A cleanroom fan unit needs an earthed base for its mains controls, wiped with alcohol, 1,500 a year. From the middle of its underside, in mm, M4 threads hold it at x -60 and 83, y ±58, over an 18 mm hexagon nut at (36, 22) and a 6.7 mm rivet head at (17, -39); it carries a board on 101 x 45 centres round (12, -42), a capacitor's ear at (-36, 51), earth terminals at (-58, 34) and (62, 40), a C14 inlet (cut-out 27.5 wide, 47.5 high, edge 1.5 thick) at (-75, 0, 38), and an M10 switch facing +y at x 46, z 40, with a peg at x 37.5. Its lid has inner faces at z 68.48, y ±73.48 and x 73.48, bends of 1.5 mm inside radius, no skirt at the inlet, and M4 screws through its skirts at x 0, z 60.

I fold the base from one laser-cut piece of 304, which stands the alcohol. The 1.52 mm gauge suits the inlet's snaps.

Three walls rise from the floor. The lid closes the fourth side, so that side stays open for wiring, and two flat tabs, 16 mm wide, run out there to the screws at x 83. The other two screws go through the floor.

The side walls have 0.15 mm of play inside the lid's skirts and stop 1.52 mm below the inside of its top, clear of its bends. No skirt covers the inlet's wall, so that one rises to within 0.15 mm of the lid, with its corners rounded to follow the bends.

The sheet would hold only 1.52 / 0.7 = 2 turns of an M4 thread. The lid nuts are therefore pressed into 5.4 mm holes; board standoffs and studs are pressed into holes of 4.2 and 4 mm. A 24 mm hole clears the hexagon nut, 20.8 mm over its corners, and a 9 mm hole clears the rivet.

The part in OpenSCAD (millimetres):

```openscad
// Control box.

$fn = 96;

THICK = 1.52;
HEAVY = 2.28;
M4_CLEAR = 4.5;
CLINCH_HOLE = 5.4;
SEAM = 0.25;  // between flanges that meet
STIFFENER_Y = 303;
STIFFENER_ROWS = 40;
STIFFENER_PITCH = 137;
BOX = 150;
BOX_H = 70;
BOX_AT = [-154, 362];
LID_PLAY = 0.15;
BOX_TAB = 16;
BOX_SCREW_X = [-60, 83];
BOX_SCREW_Y = 58;
LID_SCREW_Z = 60;
INLET_CUT = [27.5, 47.5];  // IEC 60320 C14 inlet with switch and fuse
INLET_Z = 38;
KNOB_X = 46;
KNOB_Z = 40;
SELECTOR_HOLE = 10.3;
SELECTOR_TAB = 8.5;
BOARD_AT = [12, -42];
BOARD_HOLES = [101, 45];
CAPACITOR_AT = [-5, 51];
CAPACITOR_EAR = 31;
GLAND_AT = [36, 22];
EARTH_STUDS = [[-58, 34], [62, 40]];
BOX_WALL = BOX / 2 - THICK - LID_PLAY;
BOX_STUDS = concat([CAPACITOR_AT - [CAPACITOR_EAR, 0]], EARTH_STUDS);

x = BOX / 2;
y = BOX_WALL;
top = BOX_H - 2 * THICK;
corner = 2 * THICK + SEAM;
eps = 0.01;

// Rectangle standing on the x axis, with its lower corners rounded.
module cup(half, height, r) {
    hull() {
        for (side = [-1, 1])
            translate([side * (half - r), r]) circle(r);
        translate([-half, r]) square([2 * half, height - r]);
    }
}

// Section of sheet bent up at both sides.
module channel(half, height) {
    difference() {
        cup(half, height, 2 * THICK);
        translate([0, THICK]) cup(half - THICK, height, THICK);
    }
}

// Floor and the two side walls.
module sides() {
    start = corner - x - THICK;
    difference() {
        translate([start, 0, 0])
            rotate([90, 0, 90])
                linear_extrude(y - start) channel(y, top);
        // above the bends the walls close the corners
        translate([-x, -x, -eps])
            cube([corner, BOX, corner + THICK + eps]);
    }
}

// The inlet's wall rises to the lid and follows its bends.
module wall_outline() {
    r = THICK - LID_PLAY;
    low = corner + THICK;
    high = top + THICK - LID_PLAY;
    translate([corner - y, -eps]) square([2 * (y - corner), low + 1]);
    hull() {
        translate([-y, low]) square([2 * y, high - low - r]);
        for (side = [-1, 1])
            translate([side * (y - r), high - r]) circle(r);
    }
}

module inlet_wall() {
    intersection() {
        rotate([90, 0, 0])
            linear_extrude(BOX, center = true) channel(x, BOX_H);
        translate([-x - eps, 0, 0])
            rotate([90, 0, 90])
                linear_extrude(x + eps) wall_outline();
    }
}

module pierce(d) {
    cylinder(d = d, h = 3 * HEAVY, center = true);
}

difference() {
    union() {
        sides();
        inlet_wall();
        for (side = [-1, 1])
            translate([BOX_SCREW_X[1] - BOX_TAB * 3 / 2, side * BOX_SCREW_Y - BOX_TAB / 2, 0])
                cube([2 * BOX_TAB, BOX_TAB, THICK]);
    }

    translate([-x, 0, INLET_Z])
        cube([4 * THICK, INLET_CUT[0], INLET_CUT[1]], center = true);

    translate([KNOB_X, BOX_WALL - THICK, KNOB_Z])
        rotate([90, 0, 0]) pierce(SELECTOR_HOLE);
    translate([KNOB_X - SELECTOR_TAB, BOX_WALL - THICK, KNOB_Z])
        rotate([90, 0, 0]) pierce(3);

    for (screw_x = BOX_SCREW_X, side = [-1, 1])
        translate([screw_x, side * BOX_SCREW_Y]) pierce(M4_CLEAR);

    for (i = [-1, 1], j = [-1, 1])
        translate(BOARD_AT + [i * BOARD_HOLES[0], j * BOARD_HOLES[1]] / 2) pierce(4.2);

    for (stud = BOX_STUDS)
        translate(stud) pierce(4);

    translate(GLAND_AT) pierce(24);

    translate([-STIFFENER_PITCH, STIFFENER_Y + STIFFENER_ROWS / 2] - BOX_AT)
        pierce(9);  // clears a rivet's head

    for (side = [-1, 1])
        translate([0, side * BOX_WALL, LID_SCREW_Z])
            rotate([90, 0, 0]) pierce(CLINCH_HOLE);
}
```
